Small part, two needed: the loose end flange of a toothed pulley on a ball screw. It keeps the belt on the pulley and the pulley on the shaft.

Start from the pulley's open end face. The shaft ends 0.5 mm below it and has an M4 thread in its centre, for a cap screw with a 7 mm head. The pulley's teeth are 27.9 mm across, and the belt running on them measures 30.5 mm over its back. The belt housing leaves a space 35 mm high round the pulley.

The pulley has four 3.5 mm holes lengthways, on a 13 mm square. A pin spanner must reach them from outside with the flange in place, to hold the shaft while the M4 screw is turned. The belt only brushes the flange.

The outside diameter has to lie between the belt's back and the housing. At 33 mm the flange stands 1.25 mm above the belt and stays 1 mm clear of the housing.

It is a 2 mm disc, turned from 6061 bar, drilled and parted off. The centre hole is 4.5 mm, for the M4 screw. Because the shaft ends short of the pulley, the screw pulls the flange onto the pulley and not onto the shaft, and so clamps the pulley endways.

Four 3.5 mm holes on the same 13 mm square let the spanner's pins through into the pulley. They start 7.4 mm from the centre, well outside the screw's head. The outer edge has a 0.5 mm chamfer.

The model, in CadQuery:

```python
"""Pulley flange."""

import cadquery as cq

CLEAR = {3: 3.4, 4: 4.5, 5: 5.5, 6: 6.6, 8: 9}  # ISO 273 clearance holes
LEAD_IN = 0.5


def corners(a, b, centre=(0, 0)):
    """Four places, a by b apart."""
    return [(centre[0] + i * a / 2, centre[1] + j * b / 2) for i in (-1, 1) for j in (-1, 1)]


FLANGE_D = 33
FLANGE_T = 2
PULLEY_HOLES, PULLEY_HOLE_D = corners(13, 13), 3.5  # a pin spanner holds the shaft here while its screw is turned

# holds the pulley on the ball screw and the belt on the pulley
flange = (
    cq.Workplane("XY")
    .circle(FLANGE_D / 2)
    .extrude(FLANGE_T)
    .faces(">Z")
    .edges()
    .chamfer(LEAD_IN)
    .faces(">Z")
    .workplane(origin=(0, 0, FLANGE_T))
    .hole(CLEAR[4])
    .faces(">Z")
    .workplane(origin=(0, 0, FLANGE_T))
    .pushPoints(PULLEY_HOLES)
    .hole(PULLEY_HOLE_D)
)

result = flange
```
